- Supports an upright antenna at the tail of a quadcopter and protects its leads from the ground.
- Datum: axis of the tail post, at the lower deck's upper face; x points aft, mm.
- Post: 5 across, 20 high between two decks. The piece drops over it before the upper deck goes on.
- Antenna stem: 3.6 across, parallel to the post at x 5.4, foot at height 5.6. It weighs 3 g and is added last, from behind.
- Two leads, each 1.1 across, leave the foot downward side by side. They turn to the right and rise again 12.5 out. Bend radius at least 5.
- The deck, 1.5 thick, ends in a rounded tip at x 3.7.
- Ground: 4 below the datum.
- Damp grass and knocks; 1,000 a year.

Ring, saddle and gutter could all leave a two-part mould along the post, without slides. Even so plain a tool costs much for 1,000 small pieces a year, so the piece is printed in PA12 powder, upright and without supports.

A ring 4 mm high with a 5.4 mm bore drops over the post. Its play lies on the front side, so the saddle behind bears directly on the post. The saddle is 3 mm wide and 19.6 mm high, 0.4 mm short of the deck gap. Its hollow rear face takes the stem, and cable ties round post and stem can then pull all three together.

The stem's foot stands on the mouth of a gutter 2.4 mm wide, enough for both leads. The gutter follows a 5 mm radius down and to the right, then 40° up the second bend. Its floor is 1.5 mm thick and ends 2.5 mm above the ground. The deck's tip is cut out of the gutter with 0.4 mm of play.

CAD program (FreeCAD, mm):

```python
"""Antenna holder. Stands on the bottom plate, ringed on the tail standoff. The antenna's stem lies in its saddle and stands on the mouth of its gutter, which guards the leads"""

import math

import FreeCAD as App
import Part
from FreeCAD import Vector

PLATE_T = 1.5                           # thickness of the bottom plate
MID_T = 2
ARM_T = 4
SHORT_STANDOFF = 14
LONG_STANDOFF = ARM_T + MID_T + SHORT_STANDOFF
BOTTOM_Z = 4                            # height of the bottom plate's underside in the frame
ARM_Z = BOTTOM_Z + PLATE_T
LEAD_IN = 0.3
TAIL_X = 54.8
ANTENNA_X = 60.2
VIDEO_EAR_R = 2.4                       # corner radius in the bottom plate's outline
STANDOFF_D = 5
TAIL_END = [(53, 10, 2), (54, 6, 2)]
BOTTOM_EDGE = [(45.3, 15.7, VIDEO_EAR_R), *TAIL_END, (58.5, 3, 2)]   # the tail of the bottom plate's outline
HOLDER_WALL, HOLDER_PLAY, HOLDER_RING_H = 1, 0.4, 4   # its play on the standoff, round the tail and between the decks
SADDLE_W = 3                            # between standoff and stem
GUTTER_W, GUTTER_FLOOR, GUTTER_PLAY, GUTTER_RISE = 2.4, 1.5, 0.05, 40   # takes the two leads side by side, and ends so many degrees up their second bend
COAX_D = 1.1
STEM_D = 3.6
STEM_Z = 11.1
LEAD_BEND = 5                           # radius of the antenna's leads
RISER_Y = 12.5                          # where the antenna's leads rise again


def flipped(corners):
    return [(x, -y, r) for x, y, r in reversed(corners)]


def both_halves(half):
    """A half outline, closed by its mirror image."""
    return half + flipped([corner for corner in half if corner[1]])


def rounded(corners):
    """A face through corners (x, y, radius)."""
    points = [Vector(x, y, 0) for x, y, _ in corners]
    bends = []
    for i, (_, _, r) in enumerate(corners):
        corner = points[i]
        if not r:
            bends.append([corner])
            continue
        back = (points[i - 1] - corner).normalize()
        ahead = (points[(i + 1) % len(points)] - corner).normalize()
        angle = back.getAngle(ahead) / 2
        start = corner + back * (r / math.tan(angle))
        end = corner + ahead * (r / math.tan(angle))
        middle = corner + (back + ahead).normalize() * (r / math.sin(angle) - r)
        bends.append([start, middle, end])
    edges = []
    for i, bend in enumerate(bends):
        edges.append(Part.LineSegment(bends[i - 1][-1], bend[0]).toShape())
        if len(bend) == 3:
            edges.append(Part.Arc(*bend).toShape())
    return Part.Face(Part.Wire(edges))


reach, seat, bore = ANTENNA_X - TAIL_X, STEM_Z - ARM_Z, STANDOFF_D + HOLDER_PLAY
bed, half = COAX_D / 2 + GUTTER_PLAY, GUTTER_W / 2 + HOLDER_WALL

# The gutter follows the leads: down, level and up again
profile = rounded([(-half, -bed - GUTTER_FLOOR, GUTTER_FLOOR), (half, -bed - GUTTER_FLOOR, GUTTER_FLOOR),
                   (half, STEM_D / 2, 0), (GUTTER_W / 2, STEM_D / 2, 0),
                   (GUTTER_W / 2, -bed, 0), (-GUTTER_W / 2, -bed, 0),
                   (-GUTTER_W / 2, STEM_D / 2, 0), (-half, STEM_D / 2, 0)])
profile = profile.translated(Vector(reach, 0, seat))
x_axis = Vector(1, 0, 0)
run = Vector(0, RISER_Y - 2 * LEAD_BEND, 0)
pivot = Vector(reach, LEAD_BEND, seat)
down = profile.revolve(pivot, x_axis, 90)
profile = profile.rotated(pivot, x_axis, 90)
level = profile.extrude(run)
rise = profile.translated(run).revolve(pivot + run, x_axis, GUTTER_RISE)
holder = down.multiFuse([level, rise]).removeSplitter()

# Room for the tip of the bottom plate
plate = rounded(both_halves(BOTTOM_EDGE)).translated(Vector(HOLDER_PLAY - TAIL_X, 0, 0))
holder = holder.cut(plate.extrude(Vector(0, 0, -PLATE_T)))

# The ring's play lies ahead of the standoff, so that the saddle bears on it
ring_center = Vector(-HOLDER_PLAY / 2, 0, 0)
ring = Part.makeCylinder(bore / 2 + HOLDER_WALL, HOLDER_RING_H, ring_center)
saddle = Part.makeBox(reach - GUTTER_W / 2, SADDLE_W, LONG_STANDOFF - HOLDER_PLAY, Vector(0, -SADDLE_W / 2, 0))
holder = holder.multiFuse([ring, saddle]).removeSplitter()

stem = Part.makeCylinder(STEM_D / 2, LONG_STANDOFF, Vector(reach, 0, seat))
standoff = Part.makeCylinder(bore / 2, LONG_STANDOFF, ring_center)
lead_in = Part.makeCone(bore / 2 + LEAD_IN, bore / 2, LEAD_IN, ring_center)
holder = holder.cut(stem).cut(standoff).cut(lead_in)

result = holder.removeSplitter()
Part.show(result)
```
